Under a gripper's piston we need one part that seats the return spring, holds a ring magnet and lands on the end stop. Measure down from the face in the piston against which it is clamped, in mm.

- Piston: a recess 27 across and 3.5 deep. An M5 screw with an 11.8 flange clamps the part from below.
- Magnet: 31 outside, 27.2 inside, 4 high, brittle, just below the piston's edge at 3.5.
- Spring: 24 outside, swelling to 24.7. Its lower seat is at 34.2, and it needs 18.5 of length when the piston is down.
- Stop: after 14.5 of travel the part must land on a fixed rim, 25 inside and 27.4 outside, whose top is at 24.
- Cylinder bore: 32.

At 8 bar up to 580 N presses it onto the stop, 60 times a minute. Make 2,000 a year.

The part is a flanged cup, turned from 6061-T6. The stop at 24 mm less 14.5 mm of travel fixes its height at 9.5 mm.

Its floor is 1.2 mm thick, so the closed spring has 34.2 − 14.5 − 1.2 = 18.5 mm, exactly what it needs. The room inside is 25 mm across for the swollen spring. The outside is 26.96 mm, which centres the cup in the piston and leaves a wall of 0.98 mm. At 580 N that wall carries 580 / 80 mm², about 7 MPa.

A flange 31 mm across and 1.8 mm thick holds the magnet from below. It leaves 4.2 mm of room for a 4 mm magnet, so the screw's force goes through floor and piston and never through the brittle ring. The flange's flat underside lands on the rim.

CAD program (CadQuery, mm):

```python
"""Spring cup. Z points up from the flange's underside; the face clamped against the piston, from which the brief measures down, is at Z = 9.5."""

import cadquery as cq

EDGE = 0.3
LEAD = 0.5  # lead-in of seats and spigots
BORE_TOP = 43.5
PLAY = 0.04
BUMPER_T = 1.5
PISTON_H = 9.5
PISTON_WEB = 6
PISTON_TOP = BORE_TOP - BUMPER_T
PISTON_Z = PISTON_TOP - PISTON_H
MAGNET_D = 31
MAGNET_ROOM = 4.2
CUP_D, CUP_FLOOR, CUP_FLANGE = 27, 1.2, 1.8
CUP_TOP = PISTON_TOP - PISTON_WEB
CUP_Z = PISTON_Z - MAGNET_ROOM - CUP_FLANGE
PISTON_HOLE = 5.5
SPRING_ROOM_D = 25


def turned(profile):
    """A solid of revolution about Z, from its (radius, z) corners."""
    return cq.Workplane("XZ").polyline(profile).close().revolve(360, (0, 0), (0, 1))


def cup_profiles():
    top, r, room = CUP_TOP - CUP_Z, (CUP_D - PLAY) / 2, SPRING_ROOM_D / 2
    outside = [(MAGNET_D / 2 - EDGE, 0), (MAGNET_D / 2, EDGE), (MAGNET_D / 2, CUP_FLANGE), (r, CUP_FLANGE), (r, top - LEAD), (r - LEAD, top)]
    inside = [(room + EDGE, 0), (room, EDGE), (room, top - CUP_FLOOR), (PISTON_HOLE / 2, top - CUP_FLOOR), (PISTON_HOLE / 2, top)]
    return outside, inside


def hollow(outside, inside):
    return turned(outside + inside[::-1])


result = hollow(*cup_profiles())
```
